Background: a small air cylinder lies under a table and moves a stage to and fro. It is held only by its threaded nose, and this part joins that nose to the table.

Requirements, from the point on the table's flat underside directly above the cylinder's axis:

- Axis horizontal, 30 mm below the underside.
- Nose thread M16 × 1.5, 17 mm long, behind a 20 mm shoulder. A nut 8 mm high clamps it.
- Two M4 threads in the table, 18.5 mm to each side of the axis, on a line square to it. Screws go in from below.
- A neighbouring sheet stands 26 mm to one side of the axis.
- Thrust of 80 N one way and 69 N the other, reversing at every cassette.
- Indoor cleanroom use, 100 a year.

The nose sets the thickness: 17 mm of thread less an 8 mm nut leaves at most 9 mm. I make the bracket 8 mm thick, so the nut gets its full height.

It is milled flat from aluminium 6061-T6 as a T, with its foot at the top. The foot is 46 mm wide, 3 mm clear of the neighbouring sheet, and only 5 mm high, so short screws reach the table. The body is 26 mm wide with a round end, leaving 4.9 mm beside the 16.2 mm hole.

Thrust bends the body below the foot by 80 × 25 / (26 × 8² / 6) = 7 MPa, and twists each side of the foot by 80 × 30 / 2 / (0.23 × 8 × 5²) = 26 MPa. It also tips the foot about its edge, 4 mm from the screws, which pulls each by 80 × 30 / 4 / 2 = 300 N. An M4 screw carries that easily, provided it is tight.

The part in OpenSCAD (millimetres):

```openscad
// Cylinder bracket. Hangs from the table's underside, z = 0, and takes the slide cylinder's nose.

$fn = 96;

CLEAR_4 = 4.5;  // M4 clearance hole to ISO 273
TABLE_T = 10;
NOSE_T = 8;
NOSE_R = 13;
NOSE_PITCH = 37;
NOSE_FOOT = [46, 5];
SLIDE_Z = -40;
NOSE_D = 16;  // slide cylinder's nose
INNER_R = 2;  // between foot and web
eps = 0.01;

z = SLIDE_Z + TABLE_T;
half = NOSE_FOOT[0] / 2;
foot = NOSE_FOOT[1];

// Sketches in (y, z); extrudes toward +x.
module across(length) {
    rotate([90, 0, 90]) linear_extrude(length) children();
}

module outline() {
    offset(r = -INNER_R) offset(delta = INNER_R) {
        translate([-half, -foot]) square([2 * half, foot]);
        translate([-NOSE_R, z]) square([2 * NOSE_R, -z]);
    }
    translate([0, z]) circle(NOSE_R);
}

module bracket() {
    difference() {
        across(NOSE_T) outline();

        translate([-eps, 0, z]) rotate([0, 90, 0])
            cylinder(d = NOSE_D + 0.2, h = NOSE_T + 2 * eps);

        for (y = [-NOSE_PITCH / 2, NOSE_PITCH / 2])
            translate([NOSE_T / 2, y, -foot - eps])
                cylinder(d = CLEAR_4, h = foot + 2 * eps);
    }
}

bracket();
```
